Three lugs, 90 a year, let a hoist take the lid off a washing chamber for service. The lid is a stainless sheet only 3 mm thick and weighs about 60 kg with what is mounted on it. Slings hang from a spreader and pull straight up, each by a shackle with a pin of up to 20 mm; if one sling is slack, two lugs must carry everything. The lugs are welded to the flat upper face of the lid, and the frame above leaves 85 mm of height over that face. Damp air and cleaning agents reach them.

Two lugs may have to carry 600 N, so each is sized for 300 N. The lug itself is hardly stressed by that; the thin lid under it is the concern. I therefore fold an angle from 4 mm sheet with a long foot, whose welded edges lead the pull into the lid round about 90 × 60 mm instead of along a single line.

The upright is 60 wide and 70 high, 15 below the frame. Its 22 mm hole takes the 20 mm pin and sits 30 from the top and both sides, leaving 19 mm of metal round it. Across the hole the stress is 300/(38 × 4) = 2 MPa.

316L matches the stainless lid for welding. Laser cutting makes outline and hole together, and one bend with a 6 mm inside radius finishes the part.

The model, in CadQuery:

```python
"""Lifting lug."""

import cadquery as cq

LIFTING_LUG, SHACKLE_HOLE = (90, 60, 70, 4), 22  # foot, width, height and thickness


def bend_radius(t):
    return t if t < 3 else 1.5 * t


def make_lifting_lug():
    # three on the lid take the slings; the foot spreads the load over the sheet
    foot, width, height, t = LIFTING_LUG
    lug = (
        cq.Workplane("XZ")
        .polyline([
            (-foot, 0),
            (t / 2, 0),
            (t / 2, height),
            (-t / 2, height),
            (-t / 2, t),
            (-foot, t),
        ])
        .close()
        .extrude(width / 2, both=True)
    )
    lug = lug.edges(cq.selectors.NearestToPointSelector((-t / 2, 0, t))).fillet(bend_radius(t))
    lug = lug.edges(">X and <Z").fillet(bend_radius(t) + t)
    shackle_hole = (
        cq.Workplane("YZ", origin=(-t / 2, 0, height - width / 2))
        .circle(SHACKLE_HOLE / 2)
        .extrude(t)
    )
    return lug.cut(shackle_hole)


result = make_lifting_lug()
```
